- Lower side cover of a pavement robot, between and over its two right wheels.
- Datum: x forward from midway between the axles, z up from the ground, y outward from the middle plane.
- Tyres: 300 mm diameter, middles at x ±405, z 205.5; they steer.
- Above it are a door, whose lower edge is at z = 526 from x = -178 to 292, and corner panels that come down to about z = 500 in front and 510 to 550 behind. A small cover fills x = -137 to 156 below z = 276. The rear bumper begins at x = -490.
- Three fixings stand on the frame at x = -420, -187 and 287, z = 474; they end at y = 375 and are glued to the cover's inside.
- A marker lamp is stuck on outside; its lead enters at x = -458, z = 501.
- A radar, 60 mm long and 36 high, is glued to the inside with its middle at x = 55, z = 474, and looks out through the cover.
- Water from the door must get out. Sun, stones, 100 a year.

A panel over 1.1 m long, at 100 a year and with no room for a steel die, suits vacuum forming. ASA stands up to the sun, and 3 mm takes the odd stone.

The cover is a tray 22 mm deep with 3 degrees of draft and edges rounded to 7 mm, so it comes off its tool and is stiff along the rim. Its inner face lands on the fixings at y = 375.

The trimmed outline rises to about z = 415 over the front wheel and 428 over the rear one, about 60 and 70 mm above the tyres. Fore and aft it stays at least 45 mm clear of them when they point straight ahead. Under the door it ends at 516, which leaves a 10 mm gap.

Between the arches the face is pressed in by 5 mm. That stiffens the large flat and leaves a flared rim round each wheel. A 7 mm hole passes the lamp's lead. The back of the tray is open, and the draft slopes its lower edges 3 degrees down toward the frame, so water that gets in under the door runs out below. The slot under the door, 4.8 mm wide and 125 long, adds next to nothing: it sits in an upright wall with no ledge to lead water to it, and may be left out.

The part in build123d (millimetres):

```python
"""Right sill. Here x is the brief's x, y is its z, and z points outward from the trimmed rim, which lies at the brief's y = 356."""

import math
from functools import cache
from build123d import *

WALL = 3
RUN_OUT = 12  # how far a forming tool goes on past the trimmed rim
SILL_DEPTH = 22
PANEL_EDGE = 7
SILL_OUTLINE = [
    (-487, 546, 10), (-487, 434, 10), (-290, 420, 110), (-215, 310, 120), (-203, 198, 10), (-142, 198, 10), (-128, 281, 50),
    (135, 281, 60), (162, 198, 10), (208, 198, 10), (222, 330, 120), (275, 412, 70), (590, 420, 60), (655, 446, 10),
    (545, 493, 200), (336, 499, 20), (296, 516, 20), (-195, 516, 20), (-240, 505, 60), (-395, 546, 60)]
SILL_SCOOP, SCOOP_DEPTH = [(-292, 450, 16), (-183, 303, 50), (188, 303, 50), (262, 450, 16)], 5  # leaves a flared rim round each wheel arch
SIDE_LAMP, SIDE_LAMP_TILT, SIDE_LAMP_HOLE = (-440, 510), 28, 7
SILL_DRAIN = [(135, 498), (255, 498)]  # a slot under the door
SEAM_W = 4.763  # width of the slot under the door


def cos(degrees):
    return math.cos(math.radians(degrees))


def sin(degrees):
    return math.sin(math.radians(degrees))


def outline(corners):
    """Sketch of a polygon; a third number rounds that corner."""
    points = [c[:2] for c in corners]
    clockwise = sum(a[0] * b[1] - a[1] * b[0] for a, b in zip(points, points[1:] + points[:1])) < 0
    with BuildSketch() as sketch:
        Polygon(*(points[::-1] if clockwise else points), align=None)
        for x, y, radius in (c for c in corners if len(c) == 3):
            fillet(sketch.vertices().sort_by_distance((x, y, 0))[0], radius)
    return sketch.sketch


def slot(start, end, width):
    """Sketch of a bar with round ends about two points."""
    with BuildSketch() as sketch:
        SlotCenterPoint(((start[0] + end[0]) / 2, (start[1] + end[1]) / 2), end, width)
    return sketch.sketch


def discs(diameter, points=((0, 0),)):
    with BuildSketch() as sketch:
        with Locations(*points):
            Circle(diameter / 2)
    return sketch.sketch


def shrunk(shape, inset):
    """A sketch, offset inward."""
    with BuildSketch() as sketch:
        add(shape)
        if inset:
            offset(amount=-inset, kind=Kind.INTERSECTION)
    return sketch.sketch


def along_z(sketch, z0, z1, mode=Mode.ADD):
    """Extrudes an (x, y) sketch in the piece that is being built."""
    extrude(Plane.XY.offset(z0) * sketch, amount=z1 - z0, dir=(0, 0, 1), mode=mode)


CUT = Mode.SUBTRACT


def tray(corners, depth, inset):
    """A drafted, round-edged pad on z = 0: the outside of a formed panel or, inset, its tool."""
    with BuildPart() as pad:
        extrude(Plane.XY.offset(-RUN_OUT) * shrunk(outline(corners), inset - 0.6), amount=RUN_OUT + depth - inset, taper=3)
        fillet(pad.edges().group_by(Axis.Z)[-1], PANEL_EDGE - inset)
    return pad.part


def side_lamp_lead():
    return (SIDE_LAMP[0] - 20 * cos(SIDE_LAMP_TILT), SIDE_LAMP[1] - 20 * sin(SIDE_LAMP_TILT))


def sill_body(inset=0):
    with BuildPart() as body:
        add(tray(SILL_OUTLINE, SILL_DEPTH, inset))
        extrude(Plane.XY.offset(SILL_DEPTH - inset) * shrunk(outline(SILL_SCOOP), -inset / 4), amount=-SCOOP_DEPTH, taper=62, mode=CUT)
    return body.part


@cache
def make_right_sill():
    with BuildPart() as sill:
        add(sill_body())
        add(sill_body(WALL), mode=CUT)
        split(bisect_by=Plane.XY)
        along_z(discs(SIDE_LAMP_HOLE, [side_lamp_lead()]), SILL_DEPTH - WALL, SILL_DEPTH, CUT)
        along_z(slot(*SILL_DRAIN, SEAM_W), SILL_DEPTH - WALL, SILL_DEPTH, CUT)
    return sill.part


result = make_right_sill()
```
